Vapour that enters a vacuum chamber through its lid has to reach a 150 mm wafer so evenly that the film varies by no more than 3 %. The aluminium lid, at 150 °C, has a hollow in its lower face, 160 mm across and 6 mm deep, with the vapour's inlet of 5 mm in the middle and two gas inlets 28 mm to either side; six M3 threads lie on 174 mm in the rim round that hollow, the chamber's bore is 190 mm, and the wafer's support lies 26 mm below the rim. The part that spreads the flow meets trimethylaluminium and water vapour, must come off for stripping, and is needed 30 times a year.

To spread the flow, the hollow in the lid is closed by a perforated plate. It is 6061-T6 like the lid, so both grow alike, and the lid's rim keeps the plate warm.

Ninety holes of 2 mm lie on five circles from 20 to 140 mm, 10 to 15 mm apart, and so cover nearly the whole wafer. None lies under the middle inlet, so the vapour has to turn outward first. Whether this gives 3 % must be tested on films.

The disc and its screw holes are cut by laser from 3 mm plate, but the 90 small holes are drilled. Flow rises with at least the square of a hole's bore, so 0.05 mm too much would pass at least 5 % more.

The disc is 186 mm across, 2 mm clear of the bore all round. Its edge covers 13 mm of the lid's rim, with the six 3.4 mm screw holes near the middle of that band. It ends 23 mm above the wafer's support.

The model, in CadQuery:

```python
"""Showerhead."""

from math import cos, radians, sin
import cadquery as cq

CLEAR = {3: 3.4, 4: 4.5, 5: 5.5, 6: 6.6}
SHOWER_D = 186
SHOWER_T = 3
SHOWER_HOLE_D = 2


def polar(radius, angle):
    return radius * cos(radians(angle)), radius * sin(radians(angle))


def circle(d, count, start=0):
    return [polar(d / 2, start + 360 * k / count) for k in range(count)]


SHOWER_BOLTS = circle(174, 6)
SHOWER_HOLES = [p for k in range(1, 6) for p in circle(30 * k - 10, 6 * k)]


result = (
    cq.Workplane("XY")
    .circle(SHOWER_D / 2)
    .pushPoints(SHOWER_HOLES)
    .circle(SHOWER_HOLE_D / 2)
    .extrude(SHOWER_T)
    .faces(">Z")
    .workplane(origin=(0, 0, SHOWER_T))
    .pushPoints(SHOWER_BOLTS)
    .hole(CLEAR[3])
)
```
